A thin steel band seals a linear axis and is held at each end. I need the piece that presses it down: two per axis, 800 a year.

The band is 12 mm wide and 0.15 thick, and lies on a flat aluminium seat. Two M3 × 8 button-head screws stand astride it, 16 mm apart, in threads 6 mm deep; they are tightened to 0.4 N m. A snap-on cover goes over everything. Inside, it leaves 22.4 mm across the band and 9.4 mm along it, with its roof 6.3 mm above the seat. The screw heads are 1.65 mm high. Oil mist and chips can get in.

The job is a flat bar that spans the band, so I cut it by laser from 3 mm stainless 304 sheet and tumble the edges smooth. Nothing needs bending or coating, and it does not rust against the band.

It is 21 mm across the band and 8 mm along it, which leaves 0.7 mm at each side inside the cover. A closed hole for the screw would leave a rim of only 10.5 − 8 − 1.7 = 0.8 mm. I open the holes to the ends instead, as slots 3.4 mm wide. Between the slots 12.6 mm of solid bar remain, so the 12 mm band is pressed over its full width and need not be punched.

With 3 mm of thickness the screws still reach 4.8 mm into the block, and their heads end 4.8 mm above the seat, under the cover's roof.

The model, in CadQuery:

```python
"""Band clamp."""

import cadquery as cq

CLEARANCE = {3: 3.4, 4: 4.5}
CLAMP_SCREW_AT = 8
CLAMP_W, CLAMP_H, CLAMP_T, CLAMP_R = 8, 21, 3, 0.5  # its screws take 0.4 N m

clamp = (
    cq.Workplane("XY")
    .box(CLAMP_H, CLAMP_W, CLAMP_T, centered=(True, True, False))
    .edges("|Z")
    .fillet(CLAMP_R)
    .faces(">Z")
    .workplane(origin=(0, 0, CLAMP_T))
    .pushPoints([(-CLAMP_H / 2, 0), (CLAMP_H / 2, 0)])
    .slot2D(CLAMP_H - 2 * CLAMP_SCREW_AT + CLEARANCE[3], CLEARANCE[3])
    .cutThruAll()
)

result = clamp
```
